Each drive wheel of an indoor robot hangs from a bridge of 4 mm steel strap, 40 mm wide, and this part holds up the bridge's rear end. The strap's underside is 71 mm above the 3 mm base plate; on the part's own vertical centreline both have a reamed 5 mm hole for a dowel that stands 3 mm out of the part, and 12 mm to either side of it a clearance hole for an M6 x 16 screw with a 1.6 mm lock washer. The suspension spring pulls the bridge upward with up to 200 N, and the tyre can push it sideways with about 180 N. Production needs 600 a year.

The part is a spacer that mustn't lean, since it helps to keep the wheel square. A plain block sawn from 12 x 40 mm aluminium bar does that once both ends are milled square, to 71 mm long. The saw cut alone won't do: 0.2 mm out of square across the 40 mm width would lean the top by about 0.4 mm. Its width matches the strap. A sideways push of 180 N at the top makes 12.8 N m on a modulus of 12 x 40² / 6 = 3,200 mm³, or 4 MPa.

The 12 mm thickness comes from the screws: it leaves 3 mm of metal on each side of an M6 thread. Each end has two threads, 15 mm deep. After strap and washer, 10.4 mm of screw engages, about 1.7 diameters, which suits aluminium.

Screws in clearance holes don't locate anything, so each end also has a reamed 5 mm hole on the centreline, 10.5 mm deep, for the dowel. Its 0.5 mm lead-in starts the pin straight. Both ends are alike, so the block can't be fitted upside down.

CAD program (CadQuery, mm):

```python
"""Rear upright."""

import cadquery as cq

SIDES = (-1, 1)  # left, right
PITCH = {3: 0.5, 4: 0.7, 5: 0.8, 6: 1.0, 8: 1.25}
LEAD_IN = 0.5
DOWEL, DOWEL_L, DOWEL_OUT = 5, 12, 3  # dowels set each drive wheel square to the base
BASE_Z, BASE_T = 132, 3
FLOOR_Z = BASE_Z + BASE_T
MODULE_W = 40
UPRIGHT_T = 12
UPRIGHT_SCREW_Y = 12
STRAP_Z = 206
UPRIGHT_H = STRAP_Z - FLOOR_Z
THREAD_DEPTH = 14


def turned(profile):
    """A profile of (radius, z) points, revolved about z."""
    return cq.Workplane("XZ").polyline(profile).close().revolve(360, (0, 0), (0, 1))


def drill_depth(d, depth):
    """How deep the full diameter of the tap drill goes."""
    return depth + 3 * PITCH[d]


def tapped(d, depth):
    """The room of a blind tapped hole that goes down from z = 0."""
    core, floor = (d - PITCH[d]) / 2, drill_depth(d, depth)
    return turned([(0, 0), (d / 2, 0), (d / 2, -depth), (core, -depth), (core, -floor), (0, -floor - 0.6 * core)])


DOWEL_DRILL, DOWEL_DEPTH, DOWEL_DRILLED = DOWEL - 0.2, DOWEL_L - DOWEL_OUT + 1.5, DOWEL_L - DOWEL_OUT + 2


def dowel_hole():
    """The room of a blind reamed hole that goes down from z = 0."""
    r, core, floor = DOWEL / 2, DOWEL_DRILL / 2, DOWEL_DRILLED
    return turned([(0, 0), (r + LEAD_IN, 0), (r, -LEAD_IN), (r, -DOWEL_DEPTH), (core, -DOWEL_DEPTH), (core, -floor), (0, -floor - 0.6 * core)])


def cut_ends(body, hole, y=0):
    """Cut a hole into the top and the bottom end of the upright."""
    top = hole.translate((0, y, UPRIGHT_H))
    bottom = hole.mirror("XY").translate((0, y, 0))
    return body.cut(top).cut(bottom)


part = cq.Workplane("XY").box(UPRIGHT_T, MODULE_W, UPRIGHT_H, centered=(True, True, False))
for j in SIDES:
    part = cut_ends(part, tapped(6, THREAD_DEPTH + 1), j * UPRIGHT_SCREW_Y)
part = cut_ends(part, dowel_hole())

result = part
```
